An operator raises a boom by turning a worm by hand. We need the crank arm. Zero is the shoulder on the worm's end. From there a 12 mm square runs out 9 mm, followed by an M10 stud for a washer and nut.

The worm needs 26 Nm, and the hand force should stay below 100 N. Allow 200 N for rough use. The bought revolving grip has an M10 stud, and it points away from the machine.

The arm sweeps a full circle over fixed parts. A guard rim stands 27 mm out from zero at 75 mm from the axis, and 47 mm out at 150 mm. The boom's foot stands up to 55 mm out, between 130 and 300 mm from the axis. It is used outdoors, 600 a year.

At 280 mm from the axis, 26 Nm takes 93 N at the grip, so that is the arm's radius.

The arm is one strip of S355, 25 x 10 mm, laser-cut and bent twice. It lies flat at the hub, climbs at 34° from 25 to 165 mm, and then runs flat again 94 mm further out. Its underside passes about 4 mm above the guard rim at the closest point and well clear of the boom's foot. A straight arm would strike both.

The hub has a broached 12.2 mm square. The strip is 10 mm thick on a 9 mm square, so the nut clamps the arm against the shoulder. At 200 N the section through the square sees 61 MPa in bending.

The outer end is tapped M10 for the grip. Inside bend radii of 10 mm, equal to the thickness, keep the steel from cracking. The arm is zinc plated.

CAD program (FreeCAD, mm):

```python
"""Crank."""

from math import atan2, radians, tan
import FreeCAD as App
import Part
from FreeCAD import Vector

HEAVY = 10
CRANK_R = 280
CRANK_W = 25
CRANK_SQUARE = 12
CRANK_BEND_R = 10
CRANK_KNEES, CRANK_RISE = (25, 165), 34


def strip(line, t, r, width):
    """A bent strip: its middle line in x and z, and its inside radius."""
    (x0, z0), (x1, z1), (x2, z2), (x3, z3) = line
    h = t / 2
    m = h * tan(atan2(z2 - z1, x2 - x1) / 2)
    lower = [(x0, z0 - h), (x1 + m, z1 - h), (x2 + m, z2 - h), (x3, z3 - h)]
    upper = [(x0, z0 + h), (x1 - m, z1 + h), (x2 - m, z2 + h), (x3, z3 + h)]
    points = [Vector(x, -width / 2, z) for x, z in lower + upper[::-1]]
    body = Part.Face(Part.makePolygon(points + points[:1])).extrude(Vector(0, width, 0))
    # The first knee bends up, the second back to level
    bends = [(upper[1], r), (lower[1], r + t), (lower[2], r), (upper[2], r + t)]
    for (x, z), radius in bends:
        knee = Vector(x, 0, z)
        edge = min(body.Edges, key=lambda e: e.CenterOfMass.distanceToPoint(knee))
        body = body.makeFillet(radius, [edge])
    return body


CRANK_OFFSET, CRANK_HOLE = round((CRANK_KNEES[1] - CRANK_KNEES[0]) * tan(radians(CRANK_RISE))), CRANK_SQUARE + 0.2


def crank_blank():
    mid = HEAVY / 2
    blank = strip([(-15, mid), (CRANK_KNEES[0], mid), (CRANK_KNEES[1], mid + CRANK_OFFSET), (CRANK_R + 14, mid + CRANK_OFFSET)],
                  HEAVY, CRANK_BEND_R, CRANK_W)
    corners = [e for e in blank.Edges
               if isinstance(e.Curve, Part.Line) and abs(e.Curve.Direction.z) > 0.9999]
    return blank.makeFillet(8, corners)


square = Part.makeBox(CRANK_HOLE, CRANK_HOLE, HEAVY, Vector(-CRANK_HOLE / 2, -CRANK_HOLE / 2, 0))
bore = Part.makeCylinder(10 / 2, HEAVY, Vector(CRANK_R, 0, CRANK_OFFSET))

result = crank_blank().cut(square).cut(bore)
Part.show(result)
```
